Cartons differ in size, and their tops are never quite flat. This pad seals them against a gripper's flat aluminium sheet, to which it is glued. The sheet is 520 x 380 mm, with two windows of 104 x 110 mm at (±168, 0) from its centre. It sucks at 0.6 bar through forty 1 mm holes at x ±36, ±82, ±128, ±174 and ±220, y ±88 and ±144, and each must serve a cell of its own. Up to 120 kg hangs from the pad, with about 1 g sideways. Twelve screw heads, 10.5 mm across and 3.3 mm high, stand out of the sheet at x ±100 and ±250, y 0 and ±181; six M10 screws on Ø125, the first at 30° from the x axis, go in and out from below through the pad, with heads 16 mm across. It wears and is replaced; 300 a year go into new grippers.

Holding force is cell area times vacuum, so the cells should be as large as the sealing walls between them allow. Cells of 38 x 48 mm leave walls of 8 mm between neighbours in each block. Forty of them hold 71,700 mm² x 0.06 MPa = 4.3 kN, 3.7 times the weight of 120 kg. Sideways the margin is thin. 1 g on 120 kg is 1.18 kN, which friction alone must carry: at about 0.5 on dry cardboard it gives 0.5 x (4.3 - 1.18) = 1.56 kN, 1.3 times enough, and only with all forty cells covered. Below a friction of 0.38 the load slides, so the real cartons must be tried for it before 120 kg is swung at 1 g.

Closed-cell foam is needed, since air would pass through open cells from one opening to the next. At 10 mm thick it stands 6.7 mm above the screw heads, which leaves room to squash onto an uneven carton before metal touches it. Holes of Ø11 clear those heads, and six of Ø18 let the M10 screws through, heads and all.

The outline and windows follow the sheet. Every cut goes straight through, so one steel-rule die makes the whole pad in a stroke, which keeps a wearing part cheap. Cell corners are rounded by 6 mm.

The part in FreeCAD (millimetres):

```python
"""Foam pad."""

import FreeCAD as App
import Part
from FreeCAD import Vector
from math import cos, radians, sin

CENTRE = [(0, 0)]


def polar(radius, angle):
    return radius * cos(radians(angle)), radius * sin(radians(angle))


def circle_of(d, count, first=0):
    return [polar(d / 2, first + 360 * k / count) for k in range(count)]


def grid(xs, ys):
    return [(x, y) for x in xs for y in ys]


def both(*sizes):
    return [side * size for size in sizes for side in (-1, 1)]


FLANGE_BOLTS = circle_of(125, 6, 30)
GRIP_W = 520
GRIP_D = 380
FOAM_T = 10
GRIP_WINDOWS, WINDOW_SIZE = grid(both(168), [0]), (104, 110)
SIEVE_BOLTS = grid((-250, -100, 100, 250), (-181, 0, 181))
SUCTION_HOLES, CELL_SIZE = grid(both(36, 82, 128, 174, 220), both(88, 144)), (38, 48)


def oblong(width, height, radius, thickness, spots=CENTRE):
    block = Part.makeBox(width, height, thickness, Vector(-width / 2, -height / 2, 0))
    upright = [e for e in block.Edges if e.BoundBox.ZLength > thickness / 2]
    block = block.makeFillet(radius, upright)
    return [block.translated(Vector(x, y, 0)) for x, y in spots]


def gripper_sole(thickness, screw_d):
    sole = oblong(GRIP_W, GRIP_D, 8, thickness)[0]
    cuts = oblong(*WINDOW_SIZE, 12, thickness, GRIP_WINDOWS)
    for places, d in ((SIEVE_BOLTS, screw_d), (FLANGE_BOLTS, 18)):
        cuts += [Part.makeCylinder(d / 2, thickness, Vector(x, y, 0)) for x, y in places]
    return sole.cut(cuts)


pad = gripper_sole(FOAM_T, 11)
pad = pad.cut(oblong(*CELL_SIZE, 6, FOAM_T, SUCTION_HOLES))

result = pad
Part.show(result)
```
